- In short: the fixed upper half of a vibration mount. Three rubber balls hang from it and carry one corner of a camera gimbal.
- Datum: the centre of the bracket foot above, which is 8 mm wide along x and 25 mm long along y, with M2.5 threads at y = ±9.5 mm.
- Balls at (11, 0), (-11, 8) and (-11, -8) mm. Each has a neck 8 mm across and 3 mm long, and above it a lip 11 mm across that snaps through and rests on the plate.
- The lips must lie wholly on the plate, and no edge may cut the rubber.
- Load: gimbal and camera weigh 2.0 kg; for twice the weight, allow 10 N a corner.
- 6,000 a year, used outdoors.

The balls' necks fix the thickness at 3 mm and the holes at 8 mm. At 10 N a 3 mm aluminium plate hardly bends, so the outline only has to support the lips and stay small.

Each lip needs 5.5 mm of plate around its centre. I draw a blunt arrowhead, 32 mm across, with its tip at the single ball and its broad end at the pair. Corner radii of 7 and 8 mm follow the lips. At least 3 mm of metal stays round every hole, and the lips stand 1.5 mm clear of the bracket's foot.

The piece is flat with plain holes, so it is laser-cut complete, including the two 2.7 mm screw holes. Tumbling then takes the sharp edges off, which matters more here than on most plates because the rubber is pulled through the holes and works against their rims. With no threads or fits to protect, it is anodised all over.

CAD program (CadQuery, mm):

```python
"""Damper plate. Its underside lies on z = 0; the bracket's foot, the brief's datum, rests on top at z = 3."""

import cadquery as cq

M2, M25, M3, M4 = 2, 2.5, 3, 4
CLEAR = {M2: 2.2, M25: 2.7, M3: 3.2, M4: 4.2}
CLAMP_SCREW = 9.5
MOUNT_T = 3
DAMPERS = [(11, 0), (-11, 8), (-11, -8)]
DAMPER_NECK = 8
DAMPER_PAD = [(21, 0, 7), (5, 16, 8), (-19, 16, 7), (-19, -16, 7), (5, -16, 8)]


def make_damper_plate():
    plate = cq.Workplane("XY").polyline([c[:2] for c in DAMPER_PAD]).close().extrude(MOUNT_T)
    for x, y, radius in DAMPER_PAD:
        corner = cq.selectors.NearestToPointSelector((x, y, MOUNT_T / 2))
        plate = plate.edges(corner).fillet(radius)
    return (
        plate.faces(">Z")
        .workplane(origin=(0, 0, MOUNT_T))
        .pushPoints(DAMPERS)
        .hole(DAMPER_NECK)
        .pushPoints([(0, CLAMP_SCREW), (0, -CLAMP_SCREW)])
        .hole(CLEAR[M25])
    )


result = make_damper_plate()
```
